A welding torch sits between two hinged jaws that a swing bolt draws shut. The welder should close and open them without tools, in gloves, to slide the torch up or down.

Datum is the outer jaw's face. With a torch in place, the M6 bolt stands 16.8 mm out of it, through an open slot 6.4 mm wide. To let the bolt swing out of the slot, your piece is backed off by 8 mm, and it should stay on the bolt while that happens. Spatter must not reach the bolt's end.

Torch and hose load the jaws with 40 N along the neck. With a margin of two, that asks for 100 N in the bolt. It gets warm there. One per machine, 300 a year.

Gloved fingers need a rim that stands away from the jaw. I turn the wheel from 6061 bar: a rim of 39 mm, 9 mm thick, on a hub that holds it 16 mm off the jaw's face. The hub is 22 mm across, so it bridges the 6.4 mm slot with plenty of metal on both sides.

The M6 thread is blind, which keeps spatter off the bolt. It is 18.5 mm deep, 1.7 mm more than the bolt stands out, so the wheel presses on the jaw before the bolt can touch bottom. Backed off by 8 mm, it still has 8.8 mm of thread.

For 100 N in the bolt, friction in the thread and under the hub takes about 0.17 N m. At the rim that is 0.17 / 0.0195 = 9 N, so finger force is enough and the rim needs no spokes or lever.

The model, in build123d:

```python
"""Handwheel."""

from build123d import *

Z = Vector(0, 0, 1)
CUT = Mode.SUBTRACT
PITCH = {3: 0.5, 4: 0.7, 5: 0.8, 6: 1.0, 8: 1.25, 10: 1.5}  # ISO 261 coarse
TAP_DRILL = {3: 2.5, 4: 3.3, 5: 4.2, 6: 5.0, 8: 6.8, 10: 8.5}
POINT = 0.3  # height of a drill's point for each mm of diameter
HANDWHEEL_D, HANDWHEEL_T, HANDWHEEL_HUB, HANDWHEEL_L = 39, 9, 22, 25


def on(point, normal=Z, across=None):
    """A place at point whose z looks along normal and whose x along across."""
    return Location(Plane(origin=point, z_dir=normal, x_dir=across))


def spots(normal, points):
    return Locations(*[on(p, normal) for p in points])


def outline(corners):
    """A polygon; a corner (u, v, r) is rounded."""
    with BuildSketch() as shape:
        Polygon(*[c[:2] for c in corners], align=None)
        for u, v, r in [c for c in corners if len(c) == 3]:
            fillet(shape.vertices().sort_by_distance((u, v, 0))[0], r)
    return shape.sketch


def rod(d, z0, z1, mode=Mode.ADD):
    with Locations((0, 0, (z0 + z1) / 2)):
        Cylinder(d / 2, z1 - z0, mode=mode)


def cone(d0, d1, z0, z1, mode=Mode.ADD):
    with Locations((0, 0, (z0 + z1) / 2)):
        Cone(d0 / 2, d1 / 2, z1 - z0, mode=mode)


def turned(profile, mode=Mode.ADD):
    """Revolves a profile of (radius, z) about Z."""
    revolve(Plane.XZ * outline(profile), Axis.Z, mode=mode)


def tapped(size, depth, through=False):
    rod(size, -depth, 0, CUT)
    if not through:
        core, deep = TAP_DRILL[size], depth + 2.5 * PITCH[size]
        rod(core, -deep, -depth, CUT)
        cone(0, core, -deep - POINT * core, -deep, CUT)


def handwheel_profile():
    hub, r, neck = HANDWHEEL_HUB / 2, HANDWHEEL_D / 2, HANDWHEEL_L - HANDWHEEL_T
    return [(0, 0), (hub - 0.5, 0), (hub, 0.5), (hub, neck, 2), (r, neck, 1.2), (r, HANDWHEEL_L, 1.2), (0, HANDWHEEL_L)]


with BuildPart() as wheel:
    turned(handwheel_profile())
    with spots(-Z, [(0, 0, 0)]):
        tapped(6, 18.5)

result = wheel.part
```
